A small suction fan has a glass-filled nylon impeller on a steel motor shaft. Plastic alone would creep and come loose on that shaft, so a separate hub goes between the two.

Measured from the motor's mounting face toward the impeller:
- the motor's own boss ends at 2 mm;
- the shaft is 3.175 mm in diameter and ends at 13.6 mm;
- the impeller's boss surrounds the hub from 4.2 to 12.2 mm, with an outside diameter of 9.5 mm.

The fan turns at 20,000 rpm, always the same way, with 0.02 N m rated and 0.04 N m at the peak. The hub must pass this torque and the axial force of fitting. The finished impeller is balanced on the hub's bore, so the bore is the reference for everything. It goes on from the shaft's free end, without a key or a screw. Quantity: 50,000 a year.

The bore sets the balance, so I turn the hub from bar and finish bore and outside in one chucking. Free-cutting brass C360 machines fast, and unlike plastic it keeps a press fit.

The hub is 8 mm long and 5.5 mm in diameter, which leaves 2 mm of nylon round it in the 9.5 mm boss. Its outside is knurled, and the nylon is moulded round it. At 0.04 N m the knurl carries only 0.04 / 0.00275 = 15 N. A groove 2 mm wide and 4.7 mm in diameter, halfway along, holds the nylon endways against the thrust of the air.

The bore is 3.16 mm, 0.015 mm tighter than the shaft. On the motor's side it opens to 3.3 mm for 3.5 mm of length. This free part guides the shaft in straight, and only about 4.5 mm have to be pressed, which nearly halves the force.

The fit stretches the brass a little past its yield and grips with about 140 MPa. At a friction of 0.15 the pressing then takes about 0.15 x 140 x π x 3.17 x 4.5 = 940 N. On the groove's flank of 6.4 mm² that would be 147 MPa, more than damp nylon bears. So the press must push on the hub's bare brass end, with a tubular punch of 3.4 mm bore and 5.3 mm outside that passes over the shaft's tip, and never on the nylon. The shaft's tail must stand on the press's anvil meanwhile, since 940 N would dent the motor's bearings.

The part in FreeCAD (millimetres):

```python
"""Impeller hub. Brass, moulded in: the knurl takes the torque and the groove the thrust, and the press fit doesn't creep.

Z points toward the motor, whose mounting face lies at Z = 50.3; the hub reaches from Z = 38.1 to 46.1. The knurl is not drawn.
"""

import math
import FreeCAD as App
import Part
from FreeCAD import Vector

BLADE_Z = 35.7
BLADE_H = 7
IMPELLER_T = 1.4
INSERT_R, INSERT_L, INSERT_GROOVE = 2.75, 8, (4.7, 2)  # brass hub of the impeller; diameter and width of its groove
FAN_SHAFT_D = 25.4 / 8


def slope(degrees):
    return math.tan(math.radians(degrees))


def turned(points):
    """Revolves an outline of (radius, height) about Z."""
    outline = Part.makePolygon([Vector(r, 0, z) for r, z in points + points[:1]])
    return Part.Face(outline).revolve(Vector(0, 0, 0), Vector(0, 0, 1), 360)


IMPELLER_TOP_Z = BLADE_Z + BLADE_H + IMPELLER_T + 2
INSERT_BORE, INSERT_PILOT = FAN_SHAFT_D - 0.015, (3.3, 3.5)  # a free length guides the shaft in, and halves the force of the press

top, bottom, bore = IMPELLER_TOP_Z, IMPELLER_TOP_Z - INSERT_L, INSERT_BORE / 2
waist, high, low = INSERT_GROOVE[0] / 2, top - (INSERT_L - INSERT_GROOVE[1]) / 2, bottom + (INSERT_L - INSERT_GROOVE[1]) / 2
pilot, land_z = INSERT_PILOT[0] / 2, top - INSERT_PILOT[1]

result = turned([(bore, bottom), (INSERT_R, bottom), (INSERT_R, low), (waist, low), (waist, high), (INSERT_R, high), (INSERT_R, top),
                 (pilot + 0.3, top), (pilot, top - 0.3), (pilot, land_z), (bore, land_z - (pilot - bore) / slope(59))])
Part.show(result)
```
